This cover closes the gear room of a micro servo, holds the upper output bearing and carries the mounting ears. Datum: centre of the servo's underside, z up, in mm.

- Aluminium case below: rebate 28 × 12.4 at z = 20, also the mounting face. The rebate is 1.2 deep and holds a silicone gasket 1 high, to be squeezed 10 to 30%.
- Chassis screws 35.6 apart, in grommets needing 4.4 holes.
- Output axis (7.2, 0): bearing 9 × 2.5 from z = 26.55, O-ring 5 × 1 above it, spline 5.9. The arm sweeps at z = 31.45.
- Steady two gear pins: 1.5 across at (0.2, 0), top 28.9 ± 0.5, gear below z = 25.15; 1.0 across at (−5.71, 2.58), top 21.8 ± 0.25, gear below z = 20. Their distance may be off by 0.15.
- Gear wheels to clear: 10.9 across about (0.2, 0), up to z = 21.6; 10.8 across about (7.2, 0), up to z = 24.9.
- A pin on the output, tip radius 5.5, z = 24.95 to 26.15, must stop at ±95° from +x.
- Four 1.4 thread-forming screws at (±12.8, ±5), tips at z = 24.

Bearing load 171 N at peak. Wet use. 30,000 a year.

One moulding replaces a bearing plate, pin supports and mounting ears. PA6-GF30 is strong enough: 171 N on the 9 × 2.5 seat is 8 MPa, against about 100 when moist. The mould parts at z = 20 and everything inside draws downward, with 0.5° of draft on the walls.

The main pin gets a round seat, 1.51 across, with 0.65 over its nominal top. The smaller pin gets a fork 1.03 wide, which runs along the line between the pins. It steadies the pin sideways and lets their distance vary.

Above the bearing, a 6.65 gland squeezes the O-ring by 17%. The roof over the output rises to z = 30.5 and is cored, so most walls stay near 1 mm. The corners above its screw holes are solid, about 3 mm thick, and the sides of the bearing seat about 2 mm. Sink marks are likely there, and the seat may shrink out of round: measure it on the first mouldings and correct its core. Toward the other end the cover falls away.

Two ribs stop the output at ±95°. They are for light turning by hand, since full motor torque would dent them. The ears are 1.7 thick and span 41.4, with holes open to the tips. The screws bite about 4 mm.

The model, in CadQuery:

```python
"""Upper cover."""

import math
import cadquery as cq

LENGTH, WIDTH, CORNER = 29, 13.4, 0.8
UPPER_SEAM = 20
DRAFT = 0.5
WALL, INSIDE_FILLET = 1, 0.3  # covers
ROOM_DIAGONAL = 16  # x + y along the corner blocks that take the screws
SCREW_X, SCREW_Y = 12.8, 5
SCREWS = [(sx * SCREW_X, sy * SCREW_Y) for sx, sy in ((1, 1), (-1, 1), (-1, -1), (1, -1))]
OUTPUT_X, PIN_X = 7.2, 0.2
MOTOR_AXIS = (-8.3, -0.45)  # off the centre plane, to make room for wheel 1
EDGE_BLEND = 0.2
RIM = 0.5
REBATE_CORNER = 1
SPIGOT, SPIGOT_PLAY, SPIGOT_END_PLAY = 0.4, 0.05, 0.15  # it locates at the output end; the nylon shrinks and swells toward the motor end
TAB_SPAN, TAB, TAB_CORNER = 41.4, 1.7, 1
TAB_HOLES, TAB_HOLE, TAB_SLOT = 35.6, 4.4, 1.9  # mounting face for micro servo grommets and M2 screws
LABEL_DECK, SHOULDER_END, SHOULDER_X = 27.7, 25.55, -4.5
PLATFORM, PLATFORM_X, PLATFORM_CHAMFER, BOSS_R, BOSS_BLEND = 30.5, 0, 0.7, 4.1, 0.5
RING_D, RING_H, OUTLET_D = 8.6, 0.2, 6
PIP_D, PIP_H = 2.5, 0.55
BEVEL_FOOT_X, BEVEL_FOOT_W, BEVEL_TOP_X, BEVEL_TOP_W = -13.7, 12.4, -12.3, 11.4
LABEL_X = -8.3
LABEL_L = 7
LABEL_W = 10.4
LABEL_RECESS = 0.15
ROOF, CORING_TOP, SEAT_WALL = 26.55, 29.4, 0.8
PILOT_D, PILOT_TOP = 1.2, 24.6  # for the thread-forming case screws
STOP_ANGLE, STOP_RIB, STOP_RIB_L, STOP_BOTTOM = 95, 2.8, 1.6, 25.15
PIN_BOSS_D, POST_D, POST_FLAT, POST_STEP = 3.6, 2.8, 0.85, 22.2  # the fork's roof clears the longest first pin
MAIN_PIN_ROOM = 0.65  # over the main pin, for the scatter of its length
SEAT_PLAY, POST_PLAY = 0.01, 0.03  # on the bearing and the main pin, whose cores are set to their centres within 0.02, and across the first pin
FORK_PLAY, PIN_LEAD_H = 0.15, 0.3  # the first pin's fork lies along the line to the main pin, so that their distance may scatter
DECK = 17.8
SEAT_LEAD = 0.12
COVER_HOLE = 1.5
FIRST_CENTRES, SECOND_CENTRES = 3.98, 6.45
MOTOR_TO_PIN = math.dist(MOTOR_AXIS, (PIN_X, 0))
FIRST_PIN_ANGLE = math.degrees(math.asin(-MOTOR_AXIS[1] / MOTOR_TO_PIN)
                               + math.acos((FIRST_CENTRES**2 + MOTOR_TO_PIN**2 - SECOND_CENTRES**2) / (2 * FIRST_CENTRES * MOTOR_TO_PIN)))
FIRST_PIN = (MOTOR_AXIS[0] + FIRST_CENTRES * math.cos(math.radians(FIRST_PIN_ANGLE)), MOTOR_AXIS[1] + FIRST_CENTRES * math.sin(math.radians(FIRST_PIN_ANGLE)))
# Collar, wheel, pinion and nose of each compound gear
GEAR_1 = (0.1, 0.9, 1.05, 0.1)
GEAR_2 = (0.1, 0.7, 1.4, 0)
GEAR_4 = (0.1, 1.4, 3.4, 0.15)
END_PLAY = 0.05  # under and over each gear, and twice this over gear 1; with all float taken up, wheels that overlap stay 0.1 apart or more
FIRST_PIN_D = 1
MAIN_PIN_D, MAIN_PIN_L, MAIN_PIN_Z = 1.5, 14, 14.9
SPLINE_TOP = 34.5
STOP_PIN_D = 1.2
BEARING_D, BEARING_W, BEARING_Z = 9, 2.5, ROOF  # MR95 on a k5 neck: static rating 170 N, against 134 at the rated torque and 171 at the peak
OUTPUT_PLAY = 0.1  # over the upper bearing
GLAND_D = 6.65
GLAND_H = 1.15
GLAND_MOUTH = 7.2
GLAND_Z = BEARING_Z + BEARING_W + OUTPUT_PLAY

GEAR_1_Z = DECK + END_PLAY + sum(GEAR_1)
GEAR_2_Z = DECK + END_PLAY
GEAR_4_Z = GEAR_2_Z + sum(GEAR_2) + END_PLAY
FIRST_TO_MAIN = math.degrees(math.atan2(-FIRST_PIN[1], PIN_X - FIRST_PIN[0]))


def level(z, x=0, y=0):
    return cq.Workplane("XY", origin=(x, y, z))


def rounded(length, width, corner):
    return cq.Sketch().rect(length, width).vertices().fillet(corner)


def room_corners(inset, start=None):
    """The inside of the case, clear of the four screws; with start, only what lies beyond that x."""
    x, y = LENGTH / 2 - inset, WIDTH / 2 - inset
    diagonal = ROOM_DIAGONAL - (inset - WALL)
    half = [(diagonal - y, -y), (x, x - diagonal), (x, diagonal - x), (diagonal - y, y)]
    other = [(-a, -b) for a, b in half] if start is None else [(start, y), (start, -y)]
    return half + other


def room(inset, start=None):
    points = [cq.Vector(x, y, 0) for x, y in room_corners(inset, start)]
    return cq.Sketch().face(cq.Wire.makePolygon(points, close=True)).vertices().fillet(1).reset()


def platform_outline(inset=0):
    """The platform, blended into the boss over the main pin; the inset is what the draft takes off."""
    return (
        cq.Sketch()
        .push([((PLATFORM_X + LENGTH / 2) / 2, 0)])
        .rect(LENGTH / 2 - PLATFORM_X - 2 * inset, WIDTH - 2 * inset)
        .reset()
        .vertices()
        .fillet(CORNER - inset)
        .reset()
        .push([(PIN_X, 0)])
        .circle(BOSS_R - inset)
        .reset()
        .clean()
        .vertices(cq.selectors.BoxSelector((-1, -BOSS_R, -1), (1, BOSS_R, 1)))
        .fillet(BOSS_BLEND + inset)
        .reset()
    )


def fork(z, flare=0):
    """The first pin's seat: a slot that runs out toward the main pin."""
    width = FIRST_PIN_D + POST_PLAY + 2 * flare
    return (
        level(z, *FIRST_PIN)
        .transformed(rotate=(0, 0, FIRST_TO_MAIN))
        .center(POST_FLAT / 2, 0)
        .slot2D(POST_FLAT + 2 * FORK_PLAY + width, width)
    )


def turned(x, y, points):
    """A solid of revolution about the vertical through x, y, from its (radius, z) points."""
    return cq.Workplane("XZ", origin=(x, y, 0)).polyline(points).close().revolve(360, (0, 0, 0), (0, 1, 0))


slope = (LABEL_DECK - SHOULDER_END) / (LENGTH / 2 + SHOULDER_X)

# Shell, cut down to its falling shoulders, and the bevelled label deck
cover = level(UPPER_SEAM).placeSketch(rounded(LENGTH, WIDTH, CORNER)).extrude(LABEL_DECK - UPPER_SEAM, taper=DRAFT)
cover = cover.cut(
    cq.Workplane("XZ")
    .polyline([(SHOULDER_X, LABEL_DECK), (-LENGTH / 2, LABEL_DECK), (-LENGTH / 2, SHOULDER_END)])
    .close()
    .extrude(WIDTH, both=True)
)
cover = (
    cover.edges()
    .filter(lambda e: e.BoundingBox().zmin > UPPER_SEAM + TAB and e.BoundingBox().ylen < WIDTH - CORNER)
    .fillet(EDGE_BLEND)
)
deck = (
    level(SHOULDER_END, (BEVEL_FOOT_X + PLATFORM_X) / 2)
    .rect(PLATFORM_X - BEVEL_FOOT_X, BEVEL_FOOT_W)
    .workplane(offset=LABEL_DECK - SHOULDER_END)
    .center((BEVEL_TOP_X - BEVEL_FOOT_X) / 2, 0)
    .rect(PLATFORM_X - BEVEL_TOP_X, BEVEL_TOP_W)
    .loft(ruled=True)
)
deck = (
    deck.edges()
    .filter(lambda e: e.Center().z > SHOULDER_END + TAB / 2 and e.Center().x < SHOULDER_X)
    .fillet(EDGE_BLEND)
)
cover = cover.union(deck)
cover = cover.cut(
    level(LABEL_DECK, LABEL_X).placeSketch(rounded(LABEL_L + 0.2, LABEL_W + 0.2, CORNER)).extrude(-LABEL_RECESS)
)

# Platform, blended into the boss over the main pin; the ring round the output and the pip
rise = PLATFORM - UPPER_SEAM
platform = (
    level(UPPER_SEAM)
    .placeSketch(
        platform_outline(),
        platform_outline(rise * math.tan(math.radians(DRAFT))).moved(cq.Location(cq.Vector(0, 0, rise))),
    )
    .loft(ruled=True)
    .faces(">Z")
    .edges()
    .chamfer(PLATFORM_CHAMFER)
)
ring = level(PLATFORM, OUTPUT_X).circle(RING_D / 2).extrude(RING_H).faces(">Z").edges().fillet(0.15)
pip = level(PLATFORM, PIN_X).circle(PIP_D / 2).extrude(PIP_H).faces(">Z").edges().fillet(0.3)
cover = cover.union(platform).union(ring).union(pip)

# Tabs
tabs = (
    level(UPPER_SEAM)
    .placeSketch(rounded(TAB_SPAN, WIDTH, TAB_CORNER))
    .extrude(TAB, taper=DRAFT)
    .cut(level(UPPER_SEAM).rarray(TAB_HOLES, 1, 2, 1).circle(TAB_HOLE / 2).extrude(TAB))
    .cut(level(UPPER_SEAM).rarray(TAB_SPAN - 1, 1, 2, 1).rect(2, TAB_SLOT).extrude(TAB))
    .faces(">Z")
    .edges()
    .fillet(EDGE_BLEND)
)
spigot = (
    level(UPPER_SEAM, (SPIGOT_END_PLAY - SPIGOT_PLAY) / 2)
    .placeSketch(
        rounded(
            LENGTH - 2 * RIM - SPIGOT_PLAY - SPIGOT_END_PLAY,
            WIDTH - 2 * (RIM + SPIGOT_PLAY),
            REBATE_CORNER - SPIGOT_PLAY,
        )
    )
    .extrude(-SPIGOT)
)
cover = cover.union(tabs).union(spigot)

# Gear room: its roof follows the shoulders
gear_room = level(UPPER_SEAM - SPIGOT).placeSketch(room(WALL)).extrude(ROOF - UPPER_SEAM + SPIGOT, taper=DRAFT)
gear_room = gear_room.cut(
    cq.Workplane("XZ")
    .polyline([(SHOULDER_X, ROOF), (-LENGTH / 2, ROOF), (-LENGTH / 2, ROOF - LABEL_DECK + SHOULDER_END)])
    .close()
    .extrude(WIDTH, both=True)
)
# The roof's edges along the walls, without the crease across it
gear_room = (
    gear_room.edges()
    .filter(lambda e: e.BoundingBox().zmin > UPPER_SEAM + TAB and e.BoundingBox().ylen < WIDTH / 2)
    .fillet(INSIDE_FILLET)
)
cover = cover.cut(gear_room)
cover = cover.cut(
    level(ROOF, LABEL_X - 0.6)
    .placeSketch(rounded(LABEL_L - 2, LABEL_W - 2, CORNER))
    .extrude(-slope * LABEL_L - 0.5, taper=-DRAFT)
)

# Coring round the bearing seat and the pin boss
coring = (
    room(WALL + 0.1, start=PLATFORM_X + WALL + 0.1)
    .push([(OUTPUT_X, 0)])
    .circle(BEARING_D / 2 + SEAT_WALL, mode="s")
    .rect(5.6, WIDTH, mode="s")
    .reset()
    .push([(PIN_X, 0)])
    .rect(8, PIN_BOSS_D + 0.4, mode="s")
    .reset()
)
boss_coring = (
    cq.Sketch()
    .push([(PIN_X, 0)])
    .circle(BOSS_R - WALL)
    .circle(PIN_BOSS_D / 2, mode="s")
    .reset()
    .push([(PIN_X + BOSS_R, 0)])
    .rect(2 * BOSS_R, 2 * BOSS_R, mode="s")
    .reset()
)
for outline in (coring, boss_coring):
    cover = cover.cut(level(CORING_TOP).placeSketch(outline).extrude(ROOF - INSIDE_FILLET - CORING_TOP))

# Bearing seat, O-ring gland and outlet
seat, mouth = (BEARING_D + SEAT_PLAY) / 2, BEARING_Z
cover = cover.cut(
    turned(OUTPUT_X, 0, [
        (0, mouth), (seat + 0.2, mouth), (seat, mouth + 0.3), (seat, GLAND_Z), (GLAND_MOUTH / 2, GLAND_Z), (GLAND_D / 2, GLAND_Z + 0.35),
        (GLAND_D / 2, GLAND_Z + GLAND_H), (OUTLET_D / 2, GLAND_Z + GLAND_H), (OUTLET_D / 2, SPLINE_TOP), (0, SPLINE_TOP),
    ])
)

# Two ribs that the stop pin meets
for side in (1, -1):
    cover = cover.union(
        level(STOP_BOTTOM, OUTPUT_X)
        .transformed(rotate=(0, 0, side * STOP_ANGLE))
        .center(BEARING_D / 2 + 0.05 + STOP_RIB_L / 2, side * (STOP_PIN_D + STOP_RIB) / 2)
        .rect(STOP_RIB_L, STOP_RIB)
        .extrude(CORING_TOP - STOP_BOTTOM)
    )

# Boss for the main pin, and a forked post that steadies the first pin just above its gear, with a flat to clear wheel 4
boss_z, post_z = GEAR_4_Z + sum(GEAR_4) + END_PLAY, GEAR_1_Z + 2 * END_PLAY
cover = cover.union(level(boss_z, PIN_X).circle(PIN_BOSS_D / 2).extrude(ROOF + 1 - boss_z))
post = level(post_z, *FIRST_PIN).circle(POST_D / 2).extrude(ROOF + 0.3 - post_z, taper=-DRAFT)
post = post.cut(
    level(post_z, *FIRST_PIN)
    .transformed(rotate=(0, 0, FIRST_TO_MAIN))
    .center(POST_FLAT + POST_D / 2, 0)
    .rect(POST_D, 2 * POST_D)
    .extrude(POST_STEP - post_z)
)
cover = cover.union(post)
seat, pin_top = (MAIN_PIN_D + SEAT_PLAY) / 2, MAIN_PIN_Z + MAIN_PIN_L + MAIN_PIN_ROOM
cover = cover.cut(
    turned(PIN_X, 0, [(0, boss_z), (seat + seat / 4, boss_z), (seat, boss_z + PIN_LEAD_H), (seat, pin_top), (0, pin_top)])
)
cover = cover.cut(fork(post_z).extrude(POST_STEP - post_z))
cover = cover.cut(
    cq.Workplane(obj=cq.Solid.makeLoft([fork(post_z, SEAT_LEAD).val(), fork(post_z + PIN_LEAD_H).val()], True))
)
for x, y in SCREWS:
    cover = cover.cut(
        turned(x, y, [
            (0, UPPER_SEAM - SPIGOT), (COVER_HOLE / 2, UPPER_SEAM - SPIGOT), (PILOT_D / 2, UPPER_SEAM),
            (PILOT_D / 2, PILOT_TOP), (0, PILOT_TOP),
        ])
    )

result = cover
```
